- A handle at the right of a field carrier's control console, for pulling the machine about and raising its front.
- Datum: the axis of a horizontal 25 mm steel tube across the machine's front, at the machine's middle; z up.
- The foot is welded on top of that tube, 54 mm to the right. A 6 mm hole in the tube's top, under the middle of the foot, vents the handle into it.
- Behind it stands an upright steel panel, its face 12.5 mm behind the tube's axis. Near the top it has an ear that reaches 64 mm to the right, from z = 264 to 302. The handle's upper end is welded there.
- The console is 64 mm wide, centred, and stands up to 104 mm out from the panel.
- A gloved hand must pass behind the grip, clear of the console.
- Load: two people raise half of the 195 kg machine by two handles, 480 N on each.
- Rain and mud. 100 a year.

Both ends land on steel that is already there, so one bent tube does it, with no brackets. I take 22 x 2.3 mm tube in S235, which a gloved hand closes round.

From the foot it rises and bends forward by 82 degrees on a 33 mm radius. After a 56 mm straight it sweeps up and back through 137 degrees on 54 mm, and runs straight to the panel. It meets the ear about 285 mm above the front tube. The whole plane is turned 25 degrees outward, which takes the grip away from the console. At its foremost point there are almost 120 mm between grip and panel.

The grip lies 130 mm out from the foot. If the foot alone took the 480 N, it would see 62 N m on 636 mm³, or 98 MPa, against a yield of 235. The upper end shares that.

The foot is coped to the 25 mm tube and the top mitred flat to the panel, so both can be welded all round. The foot's back is only 1.5 mm from the panel, where no torch reaches, so the foot is welded to the front tube before that tube is joined to the panel. The hole under the foot lets the hot air out while the last weld is closed.

CAD program (OpenSCAD, mm):

```openscad
// Right grab loop. Its origin is on the front tube's axis under the foot, 54 mm to the right of the brief's datum; x runs left, y back and z up.

$fn = 96;

TUBE = 25;
TUBE_WALL = 2.3;
GRAB_D = 22;
GRAB_SPLAY = 25;
GRAB_FOOT = 62;
// radius and angle of the two bends, and the straight between
GRAB_KNEE = [33, 82];
GRAB_ARM = 56;
GRAB_BOW = [54, 137];
GRAB_COPE = 7;
BEND_STEP = 3;  // degrees between the rings of a bend

s = -1;

function polar(r, angle) = r * [cos(angle), sin(angle)];

// A centre line in the XZ plane, as [[x, z], heading] stations; moves are straights, or [radius, angle] with + to the left.
function bent_path(start, heading, moves, i = 0) =
    i == len(moves) ? [[start, heading]] :
    is_list(moves[i]) ?
        let (
            r = moves[i][0],
            angle = moves[i][1],
            side = 90 * sign(angle),
            centre = start + polar(r, heading + side),
            n = ceil(abs(angle) / BEND_STEP)
        )
        concat(
            [for (k = [0 : n - 1])
                [centre + polar(r, heading - side + angle * k / n), heading + angle * k / n]],
            bent_path(centre + polar(r, heading - side + angle), heading + angle, moves, i + 1)
        ) :
        concat(
            [[start, heading]],
            bent_path(start + polar(moves[i], heading), heading, moves, i + 1)
        );

// A round bar along the stations of a path.
module bent(d, path) {
    n = $fn;
    last = len(path) - 1;
    points = [
        for (station = path, j = [0 : n - 1])
            let (
                across = polar(d / 2 * cos(360 * j / n), station[1] - 90),
                p = station[0] + across
            )
            [p[0], d / 2 * sin(360 * j / n), p[1]]
    ];
    sides = [
        for (i = [0 : last - 1], j = [0 : n - 1])
            let (k = (j + 1) % n)
            [i * n + j, (i + 1) * n + j, (i + 1) * n + k, i * n + k]
    ];
    polyhedron(
        points = points,
        faces = concat(
            [[for (j = [0 : n - 1]) j]],
            sides,
            [[for (j = [n - 1 : -1 : 0]) last * n + j]]
        ),
        convexity = 6
    );
}

// Up from the front tube, out round the bow, and back until all of its mouth is past the panel's face.
function grab_path() =
    let (
        start = [0, GRAB_COPE],
        moves = [GRAB_FOOT - GRAB_COPE, [GRAB_KNEE[0], -GRAB_KNEE[1]], GRAB_ARM, GRAB_BOW],
        bow = bent_path(start, 90, moves),
        out = bow[len(bow) - 1][0][0],
        splay = cos(GRAB_SPLAY),
        back = -splay * cos(90 - GRAB_KNEE[1] + GRAB_BOW[1]),
        reach = ceil((out * splay + TUBE / 2 + GRAB_D / 2 * sqrt(1 - back * back)) / back)
    )
    bent_path(start, 90, concat(moves, [reach]));

module loop() {
    path = grab_path();
    difference() {
        rotate([0, 0, s * GRAB_SPLAY - 90])
            bent(GRAB_D, path);
        rotate([0, 0, s * GRAB_SPLAY - 90])
            bent(GRAB_D - 2 * TUBE_WALL, path);
        // cope over the front tube
        rotate([0, 90, 0])
            cylinder(d = TUBE, h = 2 * GRAB_D, center = true);
        // the panel's face
        translate([-200, TUBE / 2, 0])
            cube([400, 100, 400]);
    }
}

loop();
```
